The rear shield closes a servo motor's body and carries bearing, encoder and cover. Datum: the housing joint; depths run rearward.

- Housing: fluted 60 mm square, bore 56 mm; M3 screws at (±26.5, ±16.5), heads 5.6 mm, seated at 5.5.
- Bearing: 26 x 8 mm, front face at 2, free to slide, a 1.4 mm spring washer behind. 75 N radial, 40 N spring. Shaft: 10 mm.
- Stator: core ends 3 mm ahead of the joint; insulator 53 mm across, up to the winding board, with posts round a 31.2 mm bore to 1.4.
- Winding board: 52.6 mm across, from 3.3 to 4.5, live tails at radius 22.4 ending at 5.5; keep 2.5 mm off. Its 7 mm tongue, centred at y = 3.5, leaves on +X.
- Cover: seat 53 mm, face at 10, M2.5 at (±17, ±27), sealed.
- Encoder: face at 14, two M3 at radius 22.5, at 45° and 225°.
- Cable cap: flat at x = 30; at depth 3, M2.5 at y = ±12.5 and an earth M3 at y = -4.3.

30,000 a year.

So many faces and pockets at different depths call for a casting: A380, die-cast, with fits, faces and holes machined.

The bearing seat is 26.02 mm, loose enough for the ring to slide as the shaft grows. Its floor lies at 2 + 8 + 1.4 = 11.4 mm, where the spring washer rests. Round the bearing's hub the room is cored as deep. Bosses for the encoder's screws and a ledge stop at 8.5 mm, 3 mm behind the live tails.

A notch 7.8 mm wide lets the tongue out on +X. The M3 heads sit in open notches at the corners, so no deep counterbores are needed.

At the back a 52.9 mm pilot centres the cover. Its groove is 50.6 mm across, so a 1.5 mm O-ring cord is pressed into 1.2 mm, a squeeze of a fifth. The +X side carries half a millimetre of stock, milled flat for the cap's seal.

CAD program (CadQuery, mm):

```python
"""Rear shield.

The housing joint lies at z = 0 and Z points forward, into the housing, so a depth is a negative z.
REAR_AT, REAR_BEARING_AT and CAP_AT count from the motor's mounting face, 66 mm ahead of the joint.
"""

import math
import cadquery as cq

FRAME = 60
FLUTE_DEPTH = 10.5
FLUTE_R = 6.5
LOBE_R = 2.5
TIE_X, TIE_Y = 26.5, 16.5
TIE_HOLES = [(i * TIE_X, j * TIE_Y) for i, j in ((1, 1), (-1, 1), (-1, -1), (1, -1))]
DRAFT = 1
CORE_DRAFT = 2.5
CAST_STOCK = 0.5
CAST_FILLET, RIB_FILLET = 1, 0.6
LEAD_IN = 0.4
SPIGOT_L, SPIGOT_PLAY = 2.5, 0.03
FLOAT_PLAY, COVER_PLAY = 0.02, 0.1  # the rear bearing in its G6 seat, the cover on its pilot
CLEAR = {2: 2.2, 2.5: 2.8, 3: 3.4, 4: 4.5}
PITCH = {2: 0.4, 2.5: 0.45, 3: 0.5, 4: 0.7, 12: 1.5}
FRONT_L = 12
HOUSING_L = 54
HOUSING_BORE = 56
TONGUE_W = 7
TONGUE_Y = 3.5
REAR_AT = -FRONT_L - HOUSING_L
REAR_L = 10
HEAD_SEAT, HEAD_NOTCH, HEAD_NOTCH_R = 5.5, 3.3, 3
REAR_PILOT_D, REAR_PILOT_L = 53, 4
REAR_BACK = REAR_L + REAR_PILOT_L
REAR_BEARING = (10, 26, 8)  # 6000
REAR_BEARING_AT = -68
REAR_HUB_D, REAR_HUB_SET_BACK, REAR_OPENING = 30.6, 1, 11
REAR_POCKET_D, REAR_POCKET_L = 54, 5.5
REAR_LEDGE_D, REAR_LEDGE_W, REAR_LEDGE = 46.4, 1.2, 8.5  # 3 behind the coils' tails
WAVE_H = 1.4
REAR_FLOOR = REAR_AT - REAR_BEARING_AT + REAR_BEARING[2] + WAVE_H
BOSS_W = 6.5
EARTH_Y, EARTH_TAP_DEPTH = -4.3, 4.5  # under the power cap
TONGUE_NOTCH_W, TONGUE_NOTCH_L = TONGUE_W + 0.8, 6.5
CAP_PAD_W = 32
ORING_GROOVE_D, ORING_GROOVE_W = 50.6, 2
COVER_X, COVER_Y = 17, 27
COVER_HOLES = [(i * COVER_X, j * COVER_Y) for i, j in ((1, 1), (-1, 1), (-1, -1), (1, -1))]
COVER_TAP_DEPTH, COVER_DRILL_DEPTH = 5.5, 7
FLEX_SCREW_R = 22.5
FLEX_ANGLE = 45
CAP_AT = -69
CAP_SCREW_Y = 12.5
CAP_TAP_DEPTH, CAP_DRILL_DEPTH = 4.4, 5.2


def tan(degrees):
    return math.tan(math.radians(degrees))


def turned(*points):
    """A section of (radius, z) points, revolved about Z."""
    return cq.Workplane("XZ").polyline(points).close().revolve(360, (0, 0, 0), (0, 1, 0))


def tapped(d, depth, drilled):
    """A tapped hole from z = 0 downward, with the tap drill's run-on and its 140 degree point."""
    drill_d = d - PITCH[d]
    return turned((0, 0), (d / 2, 0), (d / 2, -depth), (drill_d / 2, -depth), (drill_d / 2, -drilled), (0, -drilled - drill_d / 2 * tan(20)))


def fluted_outline():
    flat = FRAME - 2 * FLUTE_DEPTH
    inner = flat / 2 + 0.1
    return (
        cq.Sketch()
        .rect(FRAME, flat)
        .rect(flat, FRAME)
        .clean()
        .vertices(cq.selectors.BoxSelector((-inner, -inner, -1), (inner, inner, 1)))
        .fillet(FLUTE_R)
        .reset()
        .vertices(">X or <X or >Y or <Y")
        .fillet(LOBE_R)
        .reset()
    )


def rear_shield_casting():
    """The die casting, parted at the joint face (z = 0), with its machining stock."""
    back, pilot_end = -REAR_L - CAST_STOCK, -REAR_BACK - CAST_STOCK
    spigot_r, pilot_r, seat_r = HOUSING_BORE / 2 + CAST_STOCK, REAR_PILOT_D / 2 + CAST_STOCK, REAR_BEARING[1] / 2
    hub_r, hub_lean = REAR_HUB_D / 2, (REAR_FLOOR - REAR_HUB_SET_BACK) * tan(CORE_DRAFT)
    mouth_r = REAR_POCKET_D / 2
    section = (
        cq.Sketch()
        .polygon([
            (0, SPIGOT_L), (mouth_r, SPIGOT_L),
            (mouth_r - (SPIGOT_L + REAR_POCKET_L) * tan(CORE_DRAFT), -REAR_POCKET_L),
            (REAR_LEDGE_D / 2 + REAR_LEDGE_W, -REAR_LEDGE), (REAR_LEDGE_D / 2, -REAR_LEDGE),
            (REAR_LEDGE_D / 2 - (REAR_FLOOR - REAR_LEDGE) * tan(CORE_DRAFT), -REAR_FLOOR),
            (hub_r + hub_lean, -REAR_FLOOR), (hub_r, -REAR_HUB_SET_BACK),
            (seat_r - 0.3, -REAR_HUB_SET_BACK), (seat_r - 0.7, 1 - REAR_FLOOR),
            (seat_r - 1.2, CAST_STOCK - REAR_FLOOR), (REAR_OPENING / 2 - 0.4, CAST_STOCK - REAR_FLOOR),
            (REAR_OPENING / 2 - 0.6, pilot_end), (0, pilot_end), (0, SPIGOT_L),
        ])
        .vertices(
            cq.selectors.BoxSelector((0, -REAR_FLOOR - 0.1, -1), (FRAME, -REAR_FLOOR + 0.1, 1))
            + cq.selectors.BoxSelector((REAR_LEDGE_D / 2 + 1, -REAR_FLOOR, -1), (FRAME, 0, 1))
        )
        .fillet(CAST_FILLET)
        .reset()
    )
    room = cq.Workplane("XZ").placeSketch(section).revolve(360, (0, 0, 0), (0, 1, 0))
    # bosses for the encoder's screws
    bosses = (
        cq.Workplane("XY", origin=(0, 0, -REAR_FLOOR - 0.5))
        .polarArray(FLEX_SCREW_R + 1.5, FLEX_ANGLE, 360, 2)
        .slot2D(BOSS_W + 3, BOSS_W)
        .extrude(REAR_FLOOR + 0.5 - REAR_LEDGE, taper=CORE_DRAFT)
    )
    room = (
        room.cut(bosses)
        .edges(
            cq.selectors.BoxSelector((13, 13, -REAR_FLOOR - 0.1), (16, 16, -REAR_FLOOR + 0.1))
            + cq.selectors.BoxSelector((-16, -16, -REAR_FLOOR - 0.1), (-13, -13, -REAR_FLOOR + 0.1))
        )
        .fillet(RIB_FILLET)
    )
    # the way out for the connection board's tongue
    notch = (
        cq.Sketch()
        .polygon([
            (TONGUE_NOTCH_W / 2 + 0.4, SPIGOT_L), (-TONGUE_NOTCH_W / 2 - 0.4, SPIGOT_L),
            (-TONGUE_NOTCH_W / 2, -TONGUE_NOTCH_L), (TONGUE_NOTCH_W / 2, -TONGUE_NOTCH_L),
            (TONGUE_NOTCH_W / 2 + 0.4, SPIGOT_L),
        ])
        .vertices("<Y")
        .fillet(CAST_FILLET)
        .reset()
    )
    room = room.union(cq.Workplane("YZ", origin=(REAR_LEDGE_D / 2, TONGUE_Y, 0)).placeSketch(notch).extrude(FRAME / 4))

    parting = cq.Workplane("XY", origin=(0, 0, CAST_STOCK))
    casting = parting.placeSketch(fluted_outline()).extrude(back - CAST_STOCK, taper=DRAFT)
    # stock for the power cap's seat
    pad = (
        cq.Workplane("XY", origin=(FRAME / 2 + CAST_STOCK - 1, 0, CAST_STOCK))
        .rect(2, CAP_PAD_W)
        .extrude(back - CAST_STOCK, taper=DRAFT)
    )
    # notches for the heads of the tie screws
    reach = FRAME / 2 - TIE_X + HEAD_NOTCH
    heads = (
        cq.Sketch()
        .rarray(2 * (TIE_X - HEAD_NOTCH + reach), 2 * (TIE_Y - HEAD_NOTCH + reach), 2, 2)
        .rect(2 * reach, 2 * reach)
        .reset()
        .vertices()
        .fillet(HEAD_NOTCH_R)
        .reset()
    )
    head_notches = cq.Workplane("XY", origin=(0, 0, -HEAD_SEAT)).placeSketch(heads).extrude(back + HEAD_SEAT, taper=-CORE_DRAFT)
    return (
        casting.union(pad)
        .cut(head_notches)
        .union(turned((0, SPIGOT_L), (spigot_r - 0.1, SPIGOT_L), (spigot_r, CAST_STOCK), (0, CAST_STOCK)))
        .union(turned((0, back), (pilot_r, back), (pilot_r - 0.2, pilot_end), (0, pilot_end)))
        .cut(room)
    )


spigot_r, pilot_r, far = (HOUSING_BORE - SPIGOT_PLAY) / 2, (REAR_PILOT_D - COVER_PLAY) / 2, FRAME
seat_r, groove = (REAR_BEARING[1] + FLOAT_PLAY) / 2, -REAR_L - (REAR_PILOT_L - ORING_GROOVE_W) / 2
shield = rear_shield_casting()
# joint face and spigot
shield = shield.cut(turned((far, 0), (spigot_r, 0), (spigot_r, SPIGOT_L - LEAD_IN), (spigot_r - LEAD_IN, SPIGOT_L), (far, SPIGOT_L)))
# the cover's face and pilot, with the O-ring's groove, and the encoder's face
shield = shield.cut(turned(
    (far, -REAR_L), (pilot_r, -REAR_L), (pilot_r, groove), (ORING_GROOVE_D / 2, groove),
    (ORING_GROOVE_D / 2, groove - ORING_GROOVE_W), (pilot_r, groove - ORING_GROOVE_W),
    (pilot_r, LEAD_IN - REAR_BACK), (pilot_r - LEAD_IN, -REAR_BACK), (0, -REAR_BACK),
    (0, -REAR_BACK - 1), (far, -REAR_BACK - 1),
))
# bearing seat
shield = shield.cut(turned(
    (0, -REAR_HUB_SET_BACK), (seat_r + LEAD_IN, -REAR_HUB_SET_BACK), (seat_r, -REAR_HUB_SET_BACK - LEAD_IN),
    (seat_r, -REAR_FLOOR), (REAR_OPENING / 2, -REAR_FLOOR), (REAR_OPENING / 2, -REAR_BACK), (0, -REAR_BACK),
))
shield = shield.cut(cq.Workplane("XY").box(2, FRAME, FRAME, centered=(False, True, True)).translate((FRAME / 2, 0, 0)))
shield = shield.cut(cq.Workplane("XY").pushPoints(TIE_HOLES).circle(CLEAR[3] / 2).extrude(-HEAD_SEAT))
shield = shield.cut(
    cq.Workplane("XY", origin=(0, 0, -REAR_BACK))
    .polarArray(FLEX_SCREW_R, FLEX_ANGLE, 360, 2)
    .circle(3 / 2)  # M3
    .extrude(REAR_BACK - REAR_LEDGE + CAST_FILLET)
)
shield = shield.cut(
    cq.Workplane("YZ", origin=(FRAME / 2, EARTH_Y, CAP_AT - REAR_AT))
    .circle(3 / 2)  # M3 for the earth screw
    .extrude(-EARTH_TAP_DEPTH)
)
cover_tap = tapped(2.5, COVER_TAP_DEPTH, COVER_DRILL_DEPTH).rotate((0, 0, 0), (1, 0, 0), 180)
for x, y in COVER_HOLES:
    shield = shield.cut(cover_tap.translate((x, y, -REAR_L)))
cap_tap = tapped(2.5, CAP_TAP_DEPTH, CAP_DRILL_DEPTH).rotate((0, 0, 0), (0, 1, 0), 90)
for side in (-1, 1):
    shield = shield.cut(cap_tap.translate((FRAME / 2, side * CAP_SCREW_Y, CAP_AT - REAR_AT)))

result = shield
```
